The side brush of a cleaning robot sits under a round plastic head on a swinging arm, and the head's front touches chair legs and skirting many times a day; a soft facing should keep it from marking them. The head is a cone about the brush's upright axis, 35 mm across at 21 mm above the floor and narrowing downwards by 9 degrees a side to its lower edge at 14 mm, and the facing has to stay within that height. Contact comes from the front over roughly 35 degrees to either side, and the arm gives way at about 5 N. Yearly need: 300,000.

At 5 N the facing needs little thickness, only a surface that neither scratches nor leaves marks. A light grey EPDM moulding, 1.6 mm thick, does that and is glued to the head.

Its back follows the 9 degree cone, so it lies flat without being stretched. It is 21 mm wide, which covers about 38 degrees to each side of the front. Since it wraps less than a quarter turn each way, it leaves a simple mould straight forwards. It is 4.6 mm high, from 15.3 to 19.9 mm above the floor, and so stays clear of both edges of the head.

The front is recessed by 0.3 mm inside a 0.6 mm border, with thirteen slanted ribs 0.5 mm wide left standing. The face leans with the cone, so an upright leg or skirting touches the upper border first and the ribs' upper ends 0.1 mm later; the ribs give a little more easily than a plain face. The 1.3 mm of rubber behind them stays whole, so the glued side is smooth and closed.

CAD program (build123d, mm):

```python
"""Head pad."""

import math
from build123d import *

def polar(r, angle, at=(0, 0)):
    return at[0] + r * math.cos(math.radians(angle)), at[1] + r * math.sin(math.radians(angle))


def heading(a, b):
    return math.degrees(math.atan2(b[1] - a[1], b[0] - a[0]))


WALL = 2
DRAFT, TALL_DRAFT = 1, 0.6
ARM_Z0 = 23
HEAD_Z = 14
HEAD_R = 17.5
ARM_TAPER = 9


def poly(points, r=0):
    area = sum(a[0] * b[1] - a[1] * b[0] for a, b in zip(points, [*points[1:], points[0]]))
    with BuildSketch() as s:
        Polygon(*(points if area > 0 else points[::-1]), align=None)
        if r:
            fillet(s.vertices(), r)
    return s.sketch


def rect(x0, x1, y0, y1, r=0):
    return poly([(x0, y0), (x1, y0), (x1, y1), (x0, y1)], r)


def oblong(w, h, r=0, at=(0, 0)):
    return rect(at[0] - w / 2, at[0] + w / 2, at[1] - h / 2, at[1] + h / 2, r)


def bar(a, b, w):
    across = heading(a, b) + 90
    return poly([polar(w / 2, across, a), polar(-w / 2, across, a), polar(-w / 2, across, b), polar(w / 2, across, b)])


def merged(sketches):
    return Sketch() + list(sketches)


def facing(bearing):
    """An upright plane through the middle, whose z points outward at that bearing and whose y is the height."""
    return Plane((0, 0, 0), x_dir=(*polar(1, bearing), 0), z_dir=(*polar(1, bearing - 90), 0))


FRONT = facing(0)


def prism(sketch, z0, z1, draft=None, on=Plane.XY):
    """The sketch at z0, extruded to z1. Over more than 3 it narrows by the mould's draft."""
    if draft is None:
        draft = 0 if abs(z1 - z0) <= 3 else DRAFT if abs(z1 - z0) <= 20 else TALL_DRAFT
    way, solids = on.z_dir * (z1 - z0), []
    for face in (on.offset(z0) * sketch).faces():
        solid = Solid.extrude(face, way)
        if draft:
            walls = [f for f in solid.faces() if abs(f.normal_at().dot(on.z_dir)) < 0.5]
            solid = solid.draft(walls, Plane(on.offset(z0).origin, z_dir=way), draft)
        solids.append(solid)
    return Part() + solids


def spun(profile, at=(0, 0)):
    """The profile (radius, height) revolved about an upright axis."""
    return Pos(*at) * (Part() + Solid.revolve((Plane.XZ * poly(profile)).face(), 360, Axis.Z))


def cut(solid):
    add(solid, mode=Mode.SUBTRACT)


def head_skin(grow):
    slope, low = math.tan(math.radians(ARM_TAPER)), ARM_Z0 - WALL
    return spun([(0, HEAD_Z), (HEAD_R + grow - slope * (low - HEAD_Z), HEAD_Z), (HEAD_R + grow, low), (0, low)])


middle = 0, HEAD_Z + 3.6
with BuildPart() as bumper:
    add(prism(oblong(21, 4.6, 1.2, middle), 5, 20, 0, FRONT) & (head_skin(1.6) - head_skin(0)))
    ribs = merged(bar((x - 1.6, HEAD_Z + 1.6), (x + 1.6, HEAD_Z + 5.6), 0.5) for x in (1.3 * k for k in range(-6, 7)))
    cut(prism(oblong(19.8, 3.4, 0.6, middle) - ribs, 5, 20, 0, FRONT) - head_skin(1.3))  # slanted ribs in a border

result = bumper.part
```
